On a drone's positioning table, each end of an open GT2 timing belt has to be held to a moving slide; the table needs six such grips a year. The belt is 10 mm wide with teeth 0.7 mm high at 2 mm pitch. It lies teeth up in a shallow channel of a plastic pad, with only its teeth above the pad's face. M3 threads stand 9.5 mm to both sides of the belt's centre line, and the next grip's screws are 28 mm further along the belt. One belt end may pull with 170 N. The belt must come free for re-tensioning.

Squeezing a smooth plate on the teeth would let the belt creep, so the clamp has the belt's own tooth pattern and holds by shape. Nine grooves share 170 N at 19 N a tooth.

- Aluminium 6061, milled: the grooves are only 1.2 mm wide and have to keep their pitch, and the plate must not bow between its screws.
- The grooves are 0.8 mm deep for 0.7 mm teeth, so the clamp's face lands on the belt and the pad before the teeth bottom out. They run across the full width, so the cutter passes straight through.
- The plate is 18.5 mm long, room for the nine grooves, and leaves 9.5 mm to the next clamp.
- It is 26 mm wide and 4 mm thick, with two 3.4 mm holes that clear the belt's edges by 2.8 mm.

The model, in CadQuery:

```python
"""Belt clamp. Its grooved face, z = 0, takes the teeth of a GT2 belt."""

import cadquery as cq

CLEAR = {2: 2.4, 2.5: 2.9, 3: 3.4, 4: 4.5}  # clearance holes
BELT_PITCH = 2
GRIP_L = 18.5
GRIP_W = 26
GRIP_T = 4
GRIP_BOLT = 9.5
GRIP_GROOVES = 9
GRIP_GROOVE = (1.2, 0.8)

grooves = (
    cq.Workplane("XY")
    .rarray(BELT_PITCH, 1, GRIP_GROOVES, 1)
    .rect(GRIP_GROOVE[0], GRIP_W)
    .extrude(GRIP_GROOVE[1])
)

clamp = (
    cq.Workplane("XY")
    .box(GRIP_L, GRIP_W, GRIP_T, centered=(True, True, False))
    .cut(grooves)
    .faces(">Z")
    .workplane(origin=(0, 0, GRIP_T))
    .pushPoints([(0, -GRIP_BOLT), (0, GRIP_BOLT)])
    .hole(CLEAR[3])
)

result = clamp
```
